An infrared receiver has a four-position slide switch inside its case, and the user sets the channel from outside with this piece. Take the case wall's outer face as datum. The wall is 1.2 mm thick and has a slot 9.2 mm long and 3.2 mm high. The switch's lever, 2.5 × 2.5 mm, stands parallel to the wall and square to the slot, with its axis 4.5 mm inside the datum; it moves 2.4 mm each way from the slot's middle. A panel passes about 6.5 mm outside the wall. The piece has to go in through the slot before the cover is lowered over the lever. A fingertip moves it. Two are made a year.

The piece is a knob outside and a stem inside, printed as one in PA12 powder and dyed orange so that it shows against the case.

The stem is 4.4 mm wide, and that width sets the stops: 4.4 + 2 × 2.4 = 9.2 mm, so it meets the slot's ends just as the lever reaches its last positions. At 2.8 mm high it has 0.2 mm of play above and below. A square hole of 2.46 mm is pressed over the lever as the cover goes on, which leaves walls of about 1 mm beside it.

The knob is 6 × 5 mm and stands 2.2 mm proud, enough for a fingertip, with over 4 mm left to the panel. It overlaps the slot by 0.9 mm above and below, so it can't be pushed in. Its back stands 0.2 mm off the wall, which leaves the knob itself 2 mm thick. With its back right on the wall there would be no play, and a print that is slightly off size would rub there and pull the lever askew.

The part in CadQuery (millimetres):

```python
"""Channel slider."""

import cadquery as cq

RX_W = 31.8
RX_SWITCH = (0, 11.4)
RX_SLIDER_Z = 26.0
LEVER = 2.5
STEM_W = 4.4
RUN = 0.2    # the play between the knob's back and the wall


def make_channel_slider():
    """An orange knob on the receiver's wall, whose stem is pressed over the switch's lever.
    The origin is in the middle of the receiver's back: Y points out through the wall, whose outer face lies at RX_W / 2 = 15.9, and Z runs along the lever."""
    x, y = RX_SWITCH
    knob = cq.Workplane("XY", origin=(x, RX_W / 2 + RUN + 1, RX_SLIDER_Z)).box(6, 2, 5)
    stem = (
        cq.Workplane("XY", origin=(x, y - STEM_W / 2, RX_SLIDER_Z))
        .box(STEM_W, RX_W / 2 + 1 - y + STEM_W / 2, 2.8, centered=(True, False, True))
    )
    lever = cq.Workplane("XY", origin=(x, y, RX_SLIDER_Z)).box(LEVER - 0.04, LEVER - 0.04, 4)
    return knob.union(stem).cut(lever)


result = make_channel_slider()
```
